- Houses the electronics of a hand exerciser, on the back of its arm rest plate.
- Datum: midway between two M3 threads in that plate, 18 mm apart across the box.
- Two straps, 20 mm wide and 1.5 mm thick, cross the plate behind the box, from 7 mm above and 7 mm below the datum outward, and within 11.5 mm to either side of it. They must stay free.
- A third strap, 50 mm wide and 1.5 mm thick, runs aslant between the plate and the box's elbow side, and must stay free too. Its near edge lies 17.8 mm to the elbow side of the datum at the plate's lower edge, 22.5 mm below the datum, and 26.9 mm at the upper edge, 20.5 mm above it.
- Circuit board: 38 × 58 × 1.6 mm, screws at 30 × 50 mm, solder pins 1.6 mm below it.
- On top: a 12 mm panel button with a 14 mm nut. Underneath: an M12 cord gland with a 15 mm nut. Both are tightened from outside.
- Two 3 mm leads enter from the finger side through a grommet for a 10 mm hole.
- A screwed cover closes the back.
- Dry home use, wiped down; 120 a year.

At 120 a year a mould would cost more than the boxes, and this shape has details on every side. Sintered PA12 needs no tool and no supports, so I put the fixings into the print.

The shell is 45 × 80 × 31 mm with 2.5 mm walls, which leaves 1 mm on each side of the board. Four bosses hold it 5 mm off the floor, so the solder pins clear the heads of the two mounting screws beneath.

Behind the floor stands a 2 mm seat. An 11 mm bar on the datum takes the mounting screws, and two narrow rails steady the sides. Between them, 26 mm channels let both straps through with half a millimetre to spare. The seat ends 16.5 mm to the elbow side of the datum, short of the third strap, which has the same half millimetre under the overhanging floor.

At each end, cheeks 14.4 and 15.4 mm apart hold the nuts, so button and gland tighten with one spanner outside. Corner posts take the cover's screws.

CAD program (build123d, mm):

```python
"""Control box.

The origin is the middle of the floor's outer face: x to the finger side, y up, z to the cover.
The brief's datum, on the face of the arm rest plate, lies at (5, -12.5, -2).
"""

from build123d import *

M3_CLEAR = 3.4
SPINE_TOP = -117
SPINE_BOTTOM = -160
WRIST_TOP_AT = (92, -117.5)
WRIST_LOW_AT = (94, -151.5)
BOX_X, BOX_W, BOX_TOP, BOX_D, BOX_R = 98.5, 45, -85, 31, 2
BOX_H = 80
BOX_WALL = 2.5
LID_SCREW_INSET = 4.5
BUTTON_Y = 17
PANEL_HOLE = 12.2
BUTTON_NUT_AF, GLAND_AF, CHEEK_T = 14, 15, 3
BOX_SEAT, SEAT_X, SEAT_W, SEAT_BAR_Z, SEAT_BAR, SEAT_CHANNEL, BOX_SCREW_GAP = 2, 93.5, 33, -137.5, 11, 26, 18
GROMMET_Y = 23.5
GROMMET_HOLE = 10
BOARD_HOLES = (30, 50)
BOARD_RISE = 7.5
BOARD_SHIFT = 2
SOCKETS = {"J1": (0, -20.5, 0, 2), "J2": (2.5, 3.5, 0, 3), "J3": (3, -8.5, 90, 5)}  # place, turn and ways


def facing(point, way):
    return Plane(point, z_dir=way).location


LOW = (Align.CENTER, Align.CENTER, Align.MIN)
RIGHT = (1, 0, 0)
BOX_Z = BOX_TOP - BOX_H / 2
LID_SCREWS = [(i * (BOX_W / 2 - LID_SCREW_INSET), k * (BOX_H / 2 - LID_SCREW_INSET)) for i in (-1, 1) for k in (-1, 1)]
BOARD_SCREWS = [(i * BOARD_HOLES[0] / 2, k * BOARD_HOLES[1] / 2) for i in (-1, 1) for k in (-1, 1)]
BOX_SCREWS = [(SEAT_X + side * BOX_SCREW_GAP / 2, SEAT_BAR_Z) for side in (-1, 1)]
BOX_HOLES = [(BOX_X - x, z - BOX_Z) for x, z in BOX_SCREWS]
GROMMET_AT = (BOX_W / 2 - BOX_WALL / 2, BOARD_SHIFT + SOCKETS["J3"][1], GROMMET_Y)


def holes(points, d, plane=Plane.XY):
    """Through holes, square to the plane."""
    with Locations(plane), Locations(*points):
        Hole(d / 2)


def box_cavity(gap=0):
    with BuildSketch() as cavity:
        Rectangle(BOX_W - 2 * (BOX_WALL + gap), BOX_H - 2 * (BOX_WALL + gap))
        with GridLocations(BOX_W, BOX_H, 2, 2):
            RectangleRounded(2 * (LID_SCREW_INSET + 3 + gap), 2 * (LID_SCREW_INSET + 3 + gap), 3 + gap, mode=Mode.SUBTRACT)
    return cavity.sketch


bosses = [(x, y + BOARD_SHIFT) for x, y in BOARD_SCREWS]
with BuildPart() as box:
    with BuildSketch():
        RectangleRounded(BOX_W, BOX_H, BOX_R)
    extrude(amount=BOX_D)
    chamfer(box.edges().group_by(Axis.Z)[0], 0.6)
    with BuildSketch():  # seat, with channels for the wrist straps
        with Locations((BOX_X - SEAT_X, SEAT_BAR_Z - BOX_Z)):
            RectangleRounded(SEAT_W, SPINE_TOP - SPINE_BOTTOM - 2 * BOX_R, 1)
        with Locations((BOX_X - (WRIST_TOP_AT[0] + WRIST_LOW_AT[0]) / 2, SEAT_BAR_Z - BOX_Z)):
            Rectangle(SEAT_CHANNEL, BOX_H, mode=Mode.SUBTRACT)
            Rectangle(SEAT_CHANNEL, SEAT_BAR)
    extrude(amount=-BOX_SEAT)
    extrude(Pos(0, 0, BOX_WALL) * box_cavity(), BOX_D, mode=Mode.SUBTRACT)
    with BuildSketch(Plane.XY.offset(BOX_WALL)):  # cheeks hold the nuts, while button and gland are tightened from outside
        for side, flats in ((1, BUTTON_NUT_AF), (-1, GLAND_AF)):
            with Locations((0, side * (BOX_H / 2 - BOX_WALL - CHEEK_T / 2))):
                Rectangle(BOX_W - 2 * BOX_WALL, CHEEK_T)
                Rectangle(flats + 0.4, CHEEK_T, mode=Mode.SUBTRACT)
    extrude(amount=BUTTON_Y + CHEEK_T)
    with Locations(*bosses):
        Cylinder(2.8, BOARD_RISE, align=LOW)
    with Locations(Plane.XY.offset(BOARD_RISE)), Locations(*bosses):
        Hole(0.85, 5.4)
    with Locations(Plane.XY.offset(BOX_D)), Locations(*LID_SCREWS):
        Hole(1.15, 9)
    holes(BOX_HOLES, M3_CLEAR)
    holes([(0, BUTTON_Y)], PANEL_HOLE, Plane.XZ)
    with Locations(facing(GROMMET_AT, RIGHT)):
        Cylinder(GROMMET_HOLE / 2, BOX_WALL, mode=Mode.SUBTRACT)

result = box.part
```
